- Shows a robot's state by light, all round its tool end.
- Heights count from the tool flange's rim. The next metal face lies at 9 mm; both faces are Ø75 outside.
- A soft flat seal, Ø70 to 75 and 0.76 mm thick when squeezed, lies on each face. The ring fits between the two.
- The flange has a centring lip of Ø69.9, 1 mm high, with a 0.3 mm chamfer at its tip.
- Lamps sit inside on six arms, every 60°, which reach out to Ø68.5.
- Metal posts further in carry the tool's load. The ring feels only the seals and an occasional knock.
- IP54, up to 40 °C; 500 a year.

Two seals of 0.76 mm leave 9 - 1.52 = 7.48 mm, which is the ring's height. Outside it matches the metal at Ø75. The bore is Ø70 at the flange's end, so the lip's chamfered tip enters it by 0.24 mm and centres the ring to about 0.1 mm.

Polycarbonate lets the light through and takes knocks. The wall is about 2.5 mm and has no ribs or screw holes, which would show as shadows.

Injection moulding asks for draft. Over the height the outside grows by 0.1 mm in radius and the bore shrinks by as much, so the wall runs from 2.4 to 2.6 mm. The ring can then form wholly in one half of the mould and leave by its thicker end, and no parting line crosses the lit face.

The model, in build123d:

```python
"""Light ring. z = 0 is its end toward the tool flange, 0.76 mm above the flange's rim; z runs toward the next metal face."""

import math
from build123d import *

SEAM_RING, COVER_RING = 4.5, 3.5  # widths; the radial screws lie under the two
GAP = SEAM_RING + COVER_RING
SOCKET_FLOOR = -1
PIN_INSET = 2.5
STRETCH = 0.022
FLAT_SEAL_FITTED = 0.76
LIMITER = (3.3, 6, 2.5)  # moulded in, it takes a cap screw's load off the plastic: bore, outside, length
CAP_SCREW_INSET = 6.5
FLANGE, FLANGE_PILOT = 9, 2.5
ADAPTER = 3
REAR_PLATE, REAR_PILOT, REAR_LIP = 5, 1.5, 1  # the rear bearing stands on the lip, and is the shaft's solid stop toward the read head
WINDING_GAP = 1  # round the end windings
SEAL = 4  # width of the shaft seals
NOSE_WELL = 1.5
BRAKE = 12
ENCODER_HUB, ENCODER, OUTPUT_ENCODER = 3.2, 1.5, 4  # the motor ring lies under the board, and the output ring over it
READING_GAP = 1.3  # from board to ring: a read head of 0.9, and 0.4 of air
SHIM = 0.5  # under the motor ring; chosen from 0.1 to 1 for each joint, to set that air within 0.05
PILLAR = round(BRAKE + ENCODER_HUB + ENCODER + READING_GAP)
BOARD = 1.6
LINER_PLAY = 0.2
LINER_WALL = 0.65
BRIDGE_ANGLE = 150
TIE_PILLAR_Y = -9.5
PLUG_HEIGHT = 19.5  # of the mated power plugs
COUNTERBORE = {3: (6, 3.2), 4: (7.5, 4.2)}
BEARINGS = {6701: (12, 18, 4), 6702: (15, 21, 4), 6704: (20, 27, 4), 6705: (25, 32, 4),
            6804: (20, 32, 7), 6806: (30, 42, 7), 6808: (40, 52, 7)}


class JointSize:
    """One size of joint. Its z runs from the output to the cap, its x along the branch; they cross at the origin."""

    def __init__(self, **sizes):
        vars(self).update(sizes)
        self.r = self.d / 2
        self.collar = self.gear_d - 1
        self.rubber_bore = round(self.collar * (1 - STRETCH), 1)
        self.reach = self.nose + GAP  # to the shoulder of what it turns
        self.z_output = -self.reach + SOCKET_FLOOR + FLANGE
        self.z_wave = self.z_output + FLANGE_PILOT + 1
        self.z_rollers = self.z_output + self.ring_h
        self.z_hat = self.z_rollers + self.roller_h
        self.z_adapter = self.z_hat + self.hat_h
        self.z_seat = self.z_adapter + ADAPTER
        self.z_stator = self.z_seat + WINDING_GAP + self.winding
        self.z_shoulder = self.z_stator + self.stack
        self.z_plate = self.z_shoulder + self.winding + WINDING_GAP + REAR_PILOT
        self.z_brake = self.z_plate + REAR_PLATE
        self.z_front = self.z_seat - BEARINGS[self.front][2]
        self.z_lip = self.z_brake - REAR_LIP
        self.z_rear = self.z_lip - BEARINGS[self.rear][2]
        self.z_nose = self.z_output + FLANGE_PILOT - SEAL - NOSE_WELL + 0.6
        self.z_encoder = self.z_brake + BRAKE + ENCODER_HUB
        self.z_shim = self.z_encoder - SHIM
        self.z_board = self.z_brake + PILLAR
        self.z_bridge = self.z_board + BOARD + self.spacer
        self.z_plug = self.z_board + BOARD + PLUG_HEIGHT
        self.z_output_ring = self.z_board + BOARD + READING_GAP
        self.z_tube_end = self.z_output_ring + OUTPUT_ENCODER
        self.cap_floor = self.z_brake + self.post + LIMITER[2]
        self.liner_bore = self.tube_bore - LINER_PLAY - 2 * LINER_WALL
        self.seat_r = self.collar / 2 - COUNTERBORE[self.radial_screw[0]][1]
        self.seat_height = COUNTERBORE[self.radial_screw[0]][0]
        self.seat_flat = self.seat_height - 0.5
        self.seat_floor = (GAP - self.seat_height) / 2
        self.pin_r = self.socket / 2 - PIN_INSET
        self.radial_angles = [k * 360 / self.count + shift for k in range(self.count) for shift in self.radial_shifts]
        self.shoulder_d = self.motor_d - self.motor_rim
        self.post_r = self.r - CAP_SCREW_INSET
        self.pillar_angles = (BRIDGE_ANGLE - 60, BRIDGE_ANGLE + 60, math.degrees(math.asin(TIE_PILLAR_Y / self.pillar_r)))
        self.branch_socket = Pos(self.branch, 0, 0) * Rot(0, 90, 0)


SMALL = JointSize(
    name="Small", d=75, nose=39.5, branch=47, blends=(1.5, 7), rim=24.5, band=18,
    cap_edge=60, cap_round=8.5, crown=65, cap_flare=12, cap_angles=(60, 180, 300),
    socket=58, count=8, radial_screw=(3, 8), radial_shifts=(0,), pin_angle=11.25, post=42,
    gear=14, gear_d=70, gear_pcd=64, gear_screw=(3, 25), roller_h=14.1, hat_h=2.4, rated=14, peak=36,
    ring_d=50, ring_h=7, ring_pcd=44, ring_screw=(3, 10), pilot=37, spline_d=35, wave_h=6,
    motor_d=50, stack=8, winding=4, motor_rim=1.6, stator_bore=35, rotor_bore=27, motor_torque=0.25, motor_rpm=5000, amps=3,
    nose_d=17, nose_tip=15, cam_d=18.5, shaft_bore=14, hub_d=23, front=6704, rear=6705, inner=6701, relief=0.5, nose_seal=23, front_seal=26,
    tube_d=12, tube_bore=10, plate_screw=(3, 10), plate_screw_r=29.5, wave_sheet=0.5, waves=3, wave_free=2, preload=60, shim=(16, 22),
    brake_d=48, brake_pcd=43, brake_screw=(2, 18), brake_torque=0.35, encoder_d=30, head="iC-MU", head_r=11.2,
    pillar_r=27.5, pillar_m=2.5, spacer=20, board_r=30.5, board_hole=14, bundle=4.2, sink_y=None, sink_screw_y=None,
    bore_port=25, branch_port=(20, 5), motor_port=24.5, brake_port=25, phase_wire="AWG20", onward="J1", fuse=3.5)
LIGHT = 9
LIGHT_WALL = 2.5


def section(*corners):
    """Half section of a round piece. A corner is (r, z), (r, z, chamfer) or (r, z, "R", radius)."""
    with BuildSketch(Plane.XZ) as sketch:
        with BuildLine():
            Polyline([c[:2] for c in corners], close=True)
        make_face()
        for c in corners:
            if len(c) > 2:
                vertex = sketch.vertices().sort_by_distance((*c[:2], 0))[0]
                (fillet if c[2] == "R" else chamfer)(vertex, c[-1])
    return sketch.sketch


bore, draft, height = SMALL.r - LIGHT_WALL, 0.1, LIGHT - 2 * FLAT_SEAL_FITTED
with BuildPart() as ring:
    revolve(section((bore, 0), (SMALL.r - draft, 0), (SMALL.r, height), (bore - draft, height)), Axis.Z)

result = ring.part
```
